Design the cover that closes the gap between the rotary table and the saddle of a gear hobbing machine, and keeps chips and cutting oil out of the worm wheel below. The saddle has a round well of 384 mm, with a recess of 425 mm diameter and 6.35 mm depth at its mouth; the cover must end flush with the saddle's top and never above it, because the tailstock's foot is bolted down on that top from 170 mm off the table's axis outward, and covers part of the recess. The table's neck, 300 mm across, turns in the middle at about 6 rpm, and a rubber V-ring on it rubs on the cover at about 311 mm diameter. Above, the table's 330 mm rim hangs 2 mm over the saddle's top. The 374 mm wheel is bolted to the neck from below before the table is lowered in, so the cover has to wait on the neck meanwhile. 120 a year are needed.

This is a flat ring that seals a rotating neck and must be screwed down after the table is in. It is laser cut from 6.35 mm S235 plate, the depth of the recess. Rolled plate can come some tenths of a millimetre thicker, and the tailstock would then stand on the ring instead of the saddle, so the top is ground, before the screws' holes are sunk, until the ring is at most 6.3 mm thick. The saddle's designer is asked to have the recess cut no shallower than 6.35 mm.

The outside is 424 mm, 0.5 mm clear all round, and rests on a ledge 20 mm wide. Left bare, this joint would let cutting oil run down the gap and creep under the plate, whose screws are 320 mm apart along their circle. So once the ring is screwed down, and before the tailstock goes on, the gap is filled with flange sealant and wiped flush; the screws' heads are bedded in it too. It is an oil-resistant silicone, which cures in an open gap of this width, and it is cut and renewed whenever the ring comes off. None may go on the ledge, where it would lift the ring, which has only 0.05 mm to spare. The bore is 302 mm: 1 mm clear of the neck, and small enough that the V-ring's lip runs about 4.5 mm outside its edge, on plain plate. The ring stays in one piece, because it is slipped over the neck before the wheel goes on; a split would leave a joint under the lip.

Four M4 screws sit on a 408 mm circle, at 45 degrees to the line from the table to the tailstock, outside the table's rim and clear of the tailstock's foot, where a key reaches them. Their heads are sunk 4 mm, flush with the top, so chips wipe off; about 2.3 mm of plate remains under them. The outer rim and the screw holes' mouths are broken 0.3 mm for the hands that clean there.

CAD program (CadQuery, mm):

```python
"""Ring cover."""

import cadquery as cq

BURR = 0.3
TABLE_NECK_D = 300
RING_COVER_D, RING_COVER_T = 424, 6.3      # ground on top, for a recess 6.35 deep; the gap round it is filled with flange sealant
SCREWS = {4: (0.7, 4.5, 7, 3), 5: (0.8, 5.5, 8.5, 4), 6: (1, 6.6, 10, 5), 8: (1.25, 9, 13, 6), 10: (1.5, 11, 16, 8), 12: (1.75, 13.5, 18, 10), 16: (2, 17.5, 24, 14), 20: (2.5, 22, 30, 17)}

edge = BURR

part = (
    cq.Workplane("XY")
    .circle(RING_COVER_D / 2)
    .extrude(-RING_COVER_T)
    .edges("%CIRCLE")
    .chamfer(edge)
    .faces(">Z")
    .workplane(origin=(0, 0, 0))
    .hole(TABLE_NECK_D + 2)
)

# Sunk holes for the M4 socket screws
part = (
    part.faces(">Z")
    .workplane(origin=(0, 0, 0))
    .polarArray(204, 45, 360, 4)
    .cboreHole(SCREWS[4][1], SCREWS[4][2] + 2, 4)
)

# Countersinks the mouths of holes
part = part.faces(">Z").edges(cq.selectors.RadiusNthSelector(0)).chamfer(edge)

result = part
```
